- Joins the left foot plate of a powered leg exoskeleton, worn by a person, to its ankle.
- Datum: the ankle pivot's centre, 105 mm above the floor; X to the rear, Y up, Z outward.
- Ankle fork: 12.4 mm slot, centred on Z = 0, straight-sided to Y = 15.8. Its 11.97 mm pivot pin is held fast in this part.
- A 10 mm pin in the fork, 27 mm below the pivot, must end the travel at 25 degrees toes down and 15 up.
- A flat-ended 14 mm spring plunger, at X = 24.5, presses down with 120 to 370 N. With the foot level its end is at Y = -5.
- Foot plate: rests at Y = -91, above a tread at Y = -103. M6 screws at X = ±17, Z = -36 and -58. Its recess is 57 mm wide and ends at Z = -68.5.
- Instep strap: M5 screw at (0, -46).
- Load: 1,250 N upward at X = -162, Z = -81.
- Indoors. 50 a year.

The load stands 162 mm ahead of the ankle and 81 mm to its side, so the part is an L milled from solid 7075-T6 and anodised. A 12 mm upright fits the fork, and a 12 mm tongue fills the height between tread and foot plate. An 8 mm radius joins them.

The end pin runs in an arc slot 10.4 mm wide. It takes 1,250 x 162 / 27 = 7.5 kN, or 63 MPa on the slot's end. The slot also makes the weakest section: 23.8 mm of width remains, and 101 N m of side bending gives at most 177 MPa there. Bending along the foot adds about 50 MPa; yield is about 500.

The pivot hole is reamed 0.03 mm under the pin for a press fit. Behind it a 5 mm radius nose, centred at (25, -10), lets the plunger's flat end slide on it as the foot turns. The strap screw's head is sunk 4 mm. A shallow flute marks the outer face below it.

The part in CadQuery (millimetres):

```python
"""Left heel bracket. The plunger of the ankle spring bears on the round nose behind the pivot; the tongue goes under the foot plate."""

import math
import cadquery as cq

ANKLE_HEIGHT = 105
ANKLE_RANGE = (-25, 15)
ANKLE_R = 37
PIN_PRESS = 0.03
PIVOT_PIN_D = 11.97  # 12 f7, the shaft for an ISO 3547 bush
LIMIT_R = 27
LIMIT_D = 10
HEEL_HALF, HEEL_THICK, HEEL_HEAD_R, HEEL_SINK = 26, 12, 14, 4
TONGUE, TONGUE_THICK, TONGUE_ROOT_R = 66, 12, 8
FLUTE_ENDS, FLUTE_WIDTH, FLUTE_DEPTH = (-61, -83), 9, 1.5
NOSE_X, NOSE_Y, NOSE_R, NOSE_SLOPE = 25, -10, 5, 20
TREAD_TOP = 2
INSTEP_STRAP_X, INSTEP_STRAP_ANCHOR = 0, 59
TONGUE_SCREWS = [(x, reach) for x in (-17, 17) for reach in (36, 58)]


def outline(corners):
    """A polygon through (x, y, corner radius)."""
    points = [corner[:2] for corner in corners]
    sketch = cq.Sketch().polygon(points + points[:1])
    for x, y, radius in corners:
        if radius:
            sketch = sketch.vertices(cq.selectors.NearestToPointSelector((x, y, 0))).fillet(radius).reset()
    return sketch


def rectangle(x0, x1, y0, y1, radius=0):
    return outline([(x0, y0, radius), (x1, y0, radius), (x1, y1, radius), (x0, y1, radius)])


def polar(radius, angle):
    return radius * math.cos(math.radians(angle)), radius * math.sin(math.radians(angle))


PLATE_SEAT = TREAD_TOP + TONGUE_THICK
TONGUE_UNDER, TONGUE_TOP = TREAD_TOP - ANKLE_HEIGHT, PLATE_SEAT - ANKLE_HEIGHT

head, back = HEEL_HEAD_R, NOSE_X + NOSE_R
peak = NOSE_Y + NOSE_R * math.tan(math.radians(45 + NOSE_SLOPE / 2))
valley = peak - (back - head) * math.tan(math.radians(NOSE_SLOPE))
profile = outline([
    (-HEEL_HALF, TONGUE_UNDER, 4), (HEEL_HALF, TONGUE_UNDER, 4), (HEEL_HALF, -24, 10), (back, -16, 4), (back, peak, NOSE_R),
    (head, valley, 4.3), (head, head, head - 2), (-head, head, head - 2), (-head, -4, 10), (-HEEL_HALF, -20, 10),
])
bracket = cq.Workplane("XY", origin=(0, 0, -TONGUE)).placeSketch(profile).extrude(TONGUE + HEEL_THICK / 2)

above_tongue = (
    cq.Workplane("YZ")
    .placeSketch(rectangle(TONGUE_TOP, ANKLE_R, -2 * TONGUE, -HEEL_THICK / 2, TONGUE_ROOT_R))
    .extrude(ANKLE_R, both=True)
)

start, end = 270.4 + ANKLE_RANGE[0], 269.6 + ANKLE_RANGE[1]
middle = (start + end) / 2
inner, outer = LIMIT_R - (LIMIT_D + 0.4) / 2, LIMIT_R + (LIMIT_D + 0.4) / 2
limit_slot = (
    cq.Workplane("XY")
    .moveTo(*polar(inner, start))
    .threePointArc(polar(inner, middle), polar(inner, end))
    .tangentArcPoint(polar(outer, end), relative=False)
    .threePointArc(polar(outer, middle), polar(outer, start))
    .tangentArcPoint(polar(inner, start), relative=False)
    .close()
    .extrude(HEEL_THICK / 2, both=True)
)

bracket = (
    bracket.cut(above_tongue)
    .cut(limit_slot)
    .copyWorkplane(cq.Workplane("XY", origin=(0, 0, HEEL_THICK / 2)))
    .pushPoints([(0, sum(FLUTE_ENDS) / 2)])
    .slot2D(abs(FLUTE_ENDS[0] - FLUTE_ENDS[1]) + FLUTE_WIDTH, FLUTE_WIDTH, 90)
    .cutBlind(-FLUTE_DEPTH)
    .pushPoints([(0, 0)])
    .hole(PIVOT_PIN_D - PIN_PRESS, HEEL_THICK)
    .pushPoints([(INSTEP_STRAP_X, INSTEP_STRAP_ANCHOR - ANKLE_HEIGHT)])
    .cboreHole(5.5, 11, HEEL_SINK, HEEL_THICK)
    .copyWorkplane(cq.Workplane("XZ", origin=(0, TONGUE_UNDER, 0)))
    .pushPoints([(x, -reach) for x, reach in TONGUE_SCREWS])
    .hole(6, TONGUE_THICK)
)

result = bracket
```
